Could you draw the hand grip for a drum-opening tool? It goes on the end of a steel tube, 26.9 mm in outside diameter and knurled for 25 mm under the grip, and may cover the last 115 mm. The tube's end is the datum. The tube is open there, and a 3 mm hole in its underside, 194 mm ahead of that end, vents it. An adjusting knob beside the handle comes to about 157 mm ahead of that end, and fingers must not slide toward it.

The user steadies the tool here against up to 90 N sideways while his other hand works a ratchet. He often wears gloves, and both gloves and tool are oily. The grip must neither turn nor creep off, and it should cover the tube's cut edge. It is fitted last, by hand, at the bench. Tools lie in damp sheds. Quantity: 3,000 a year.

A soft TPE moulding can be pushed on by hand and then hold by its own stretch on the tube's knurl. The grade must resist mineral oil, as a TPV does: the common styrenic kinds swell in it and would lose their hold. Its bore is 25.7 mm, so it grows by 1.2 mm, or 4.7%, on the tube. The bore is 115 mm deep and closed by a 5 mm end, which covers the cut edge. As the grip goes on, its air leaves through the hole in the tube.

The barrel swells from 35 mm to 38.6 mm in the middle and falls to 34.4 mm, to fill a gloved palm. A 46 mm flange in front keeps the fingers from the knob, and a 42 mm one behind keeps the hand from slipping off.

Eleven grooves, 1 mm deep and 8.7 mm apart, give hold on each flank. They fade out toward the plain top and bottom, so the two halves of the mould can draw off sideways. At least 3.5 mm of material stays under them.

The model, in CadQuery:

```python
"""Grip, along z from its mouth (z = 0); the tube's end, the brief's datum, lies at z = 115.

TUBE_END and GRIP_Y are counted from a point on the tool; only their difference matters here.
"""

from math import sqrt
import cadquery as cq

TUBE_END = 335
GRIP_Y, GRIP_L, GRIP_BORE = 220, 120, 25.7  # stretched over the tube
GUARD_D, GUARD_W, BUTT_D, BUTT_W = 46, 7, 42, 8
BARREL = [(17.5, 12), (19.3, 58), (17.2, 106)]
GROOVES, GROOVE_FIRST, GROOVE_PITCH = 11, 14.5, 8.7
GROOVE_R, GROOVE_DEPTH, GROOVE_SHIFT = 3.5, 1, 1.6


def grip_outside():
    barrel = cq.Edge.makeThreePointArc(*[cq.Vector(x, y) for x, y in BARREL])
    guard, butt = GUARD_D / 2 - GUARD_W / 2, BUTT_D / 2 - BUTT_W / 2
    guard_end = (guard + 1, GUARD_W - 0.15)
    butt_end = (butt + 2.4, GRIP_L - BUTT_W + 0.8)
    # The guard flows into the barrel along an arc tangent to the barrel
    neck = cq.Edge.makeTangentArc(
        cq.Vector(*BARREL[0]), barrel.tangentAt(0) * -1, cq.Vector(*guard_end)
    )
    neck_middle = neck.positionAt(0.5)

    grip = (
        cq.Workplane("XZ")
        .moveTo(*BARREL[0])
        .threePointArc(BARREL[1], BARREL[2])
        .tangentArcPoint(butt_end, relative=False)
        .threePointArc((BUTT_D / 2, GRIP_L - BUTT_W / 2), (butt, GRIP_L))
        .lineTo(0, GRIP_L)
        .lineTo(0, 0)
        .lineTo(guard, 0)
        .threePointArc((GUARD_D / 2, GUARD_W / 2), guard_end)
        .threePointArc((neck_middle.x, neck_middle.y), BARREL[0])
        .close()
        .revolve(360, (0, 0, 0), (0, 1, 0))
    )

    # Finger grooves on both flanks; they fade out toward the plain top and bottom
    center = barrel.arcCenter()
    for k in range(GROOVES):
        z = GROOVE_FIRST + k * GROOVE_PITCH
        radius = center.x + sqrt(barrel.radius() ** 2 - (z - center.y) ** 2)
        groove = cq.Workplane(
            obj=cq.Solid.makeTorus(
                radius - GROOVE_DEPTH + GROOVE_SHIFT + GROOVE_R,
                GROOVE_R,
                cq.Vector(GROOVE_SHIFT, 0, z),
                cq.Vector(0, 0, 1),
            )
        )
        for side in (-1, 1):
            grip = grip.cut(groove.rotate((0, 0, 0), (0, 0, 1), 90 - side * 90))
    return grip


bore = cq.Workplane("XY").circle(GRIP_BORE / 2).extrude(TUBE_END - GRIP_Y)

result = grip_outside().cut(bore)
```
